A three-phase transformer core has two outer limbs, each of which carries the flux of one coil between an upper and a lower yoke. The coil needs 16.5 V a turn at 50 Hz, and the flux density should stay under 1.65 T to keep the idle loss down. From the limb's middle, the yokes' centre lines lie 525 mm up and down, and the window beside the limb is 800 mm high. The limb stands in a tube of 264 mm bore, in which wooden props must find flat faces. The yokes will be built from the same packets as the limb, and the joints must pass flux without a continuous gap. It all runs in oil at about 100 C. The works builds 400 outer limbs a year.

Grain-oriented steel carries flux well only along its rolling direction, so the sheets run upright and meet the yokes in 45 degree mitres. They are sheared from coil and stacked.

Six packet widths, from 250 down to 90, fill a circle of 260 and leave 2 to the tube. The gross section is 486 cm2, or 466 net at 96% fill. This gives 16.5 / (4.44 x 50 x 0.0466) = 1.59 T. More steps would add little iron, as six already fill 91% of the circle.

The mitres of neighbouring packets are shifted 5 up and 5 down in turn, so the joints lap by 10 and no gap runs through the stack. Tips that would stand past the yoke's outer edge are cropped level with it, which makes the limb 1,300 high. The last packet ends in a flat face 90 wide, 121 from the axis, for the props.

The model, in OpenSCAD:

```openscad
// Outer limb. The long edge lies toward +y.

$fn = 96;

FLOOR_T = 12;
SKID_H = 150;
FLOOR_Z = SKID_H + FLOOR_T;
CORE_STEPS = [[250, 35], [230, 60], [200, 83], [170, 98], [130, 112], [90, 121]];
CORE_W = CORE_STEPS[0][0];
WINDOW_H = 800;
CORE_LAP = 10;
FOOT_T = 15;
FOOT_PAD_T = 3;
LOW_YOKE_Z = FLOOR_Z + FOOT_T + FOOT_PAD_T + CORE_W / 2;
TOP_YOKE_Z = LOW_YOKE_Z + CORE_W + WINDOW_H;
CORE_Z = (LOW_YOKE_Z + TOP_YOKE_Z) / 2;
SIDES = [-1, 1];

end = TOP_YOKE_Z - CORE_Z;

function outline(h, end) = [[-h, h - end], [h, -end - h], [h, end + h], [-h, end - h]];

// A sheet of the given half width, whose tips are cropped at the yoke's edge.
module sheet(half, lap) {
    intersection() {
        polygon(outline(half, end - lap));
        square([CORE_W, 2 * (end + half)], center = true);
    }
}

// Packets of sheets square to x.
// A packet's limb and yoke sheets are cut from one coil and laced layer by layer before the clamps go on, so the laps need no play.
// The mitres of neighbouring packets lap to either side; the step lap of the single sheets within a packet is not drawn
module stacked() {
    for (k = [0 : len(CORE_STEPS) - 1]) {
        width = CORE_STEPS[k][0];
        depth = CORE_STEPS[k][1];
        inner = k == 0 ? 0 : CORE_STEPS[k - 1][1];
        for (x = [inner, -depth])
            translate([x, 0, 0])
                rotate([90, 0, 90])
                    linear_extrude(height = depth - inner)
                        sheet(width / 2, SIDES[k % 2] * CORE_LAP / 2);
    }
}

stacked();
```
